A welding robot's torch spindle needs a bearing housing in front of the tilting wrist. Take the wrist centre as zero and measure forward along the spindle, in mm.

The wrist casting has a face at 46 with a 73 mm bore behind it, and its outside there is about 94 across. A shim of 0.3 to 0.7 goes between casting and housing, to set the spindle's gear. The spindle is 64 in diameter up to 60. There it carries a slim crossed-roller bearing, 60 × 76 × 8, with almost no internal clearance. A steel retainer, 92 outside and 70 inside, comes against the bearing from the front, at 68.

The space behind the bearing holds grease that must be topped up. Side load is 300 N at 100. The wrist can reach 60 °C. Stay within 50 of the axis, as this part swings past the arm. Quantity: 400 yearly.

Everything here is round about one axis, so I turn it from 6061-T6 tube and paint the outside. At the casting's face the load gives only 300 × 0.054 = 16 N m, and aluminium keeps the wrist light.

A 73 mm spigot, 3.5 mm long, centres the housing in the casting and still enters 3 mm over a 0.5 mm shim. The outside is 92 mm, flush with the retainer. The bore is 69 mm, 2.5 mm clear of the spindle all round, and steps up to the bearing seat at 60.

More grip than 0.02 mm would preload a bearing with so little clearance. When warm, the seat lets go, so the housing ends at 67.85. The bearing's ring then stands 0.15 mm proud, and the retainer clamps it.

Twelve 3.4 mm holes on an 84 mm circle let long M3 screws hold retainer, housing and shim to the casting together. An M8×1 grease port enters from the side, midway between two of them.

The part in CadQuery (millimetres):

```python
"""J6 housing."""

import cadquery as cq

LEAD_IN = 0.5
FIT = 0.03  # off a pilot that slips into its seat
SHIM = 0.5  # as drawn; each shim is picked at assembly, 0.3 to 0.7 in steps of 0.02
GRIP = 0.02  # interference of a press fit
NIP = 0.15  # a clamped bearing ring stands so far proud of its housing, twice the tolerance of its width
M3_CLEARANCE = 3.4

PLUG_THREAD = 8

WRIST_D = 92
GEAR_ROOM_D = 73
WRIST_BEARING_D, WRIST_BEARING_WIDTH = 76, 8
RETAINER_PCD = 84
TILT_FACE = 46
J6_BEARING_X = 60
J6_END = J6_BEARING_X + WRIST_BEARING_WIDTH
WRIST_SEAT = WRIST_BEARING_D - GRIP
J6_FACE = J6_END - NIP

pilot_r = (GEAR_ROOM_D - FIT) / 2
wrist_r = WRIST_D / 2
bore_r = 69 / 2
seat_r = WRIST_SEAT / 2
start = TILT_FACE - 3
shoulder = TILT_FACE + SHIM

# half section of (radius, z), with its proud corners broken
outside = [
    (pilot_r - LEAD_IN, start),
    (pilot_r, start + LEAD_IN),
    (pilot_r, shoulder),
    (wrist_r - LEAD_IN, shoulder),
    (wrist_r, shoulder + LEAD_IN),
    (wrist_r, J6_FACE - LEAD_IN),
    (wrist_r - LEAD_IN, J6_FACE),
]
inside = [
    (bore_r + LEAD_IN, start),
    (bore_r, start + LEAD_IN),
    (bore_r, J6_BEARING_X - LEAD_IN),
    (bore_r + LEAD_IN, J6_BEARING_X),
    (seat_r, J6_BEARING_X),
    (seat_r, J6_FACE - LEAD_IN),
    (seat_r + LEAD_IN, J6_FACE),
]
housing = (
    cq.Workplane("XZ")
    .polyline(outside + inside[::-1])
    .close()
    .revolve(360, (0, 0, 0), (0, 1, 0))
)

# M3 clearance holes
retainer_holes = (
    cq.Workplane("XY", origin=(0, 0, TILT_FACE))
    .polarArray(RETAINER_PCD / 2, 15, 360, 12)
    .circle(M3_CLEARANCE / 2)
    .extrude(J6_FACE - TILT_FACE)
)

# grease port and its plug recess
port_plane = cq.Workplane("XZ", origin=(0, WRIST_D / 2, 53.5))
plug_recess = port_plane.circle(13 / 2).extrude(2)
grease_port = port_plane.circle(PLUG_THREAD / 2).extrude(WRIST_D / 2 - 33.5)

result = housing.cut(retainer_holes).cut(plug_recess).cut(grease_port)
```
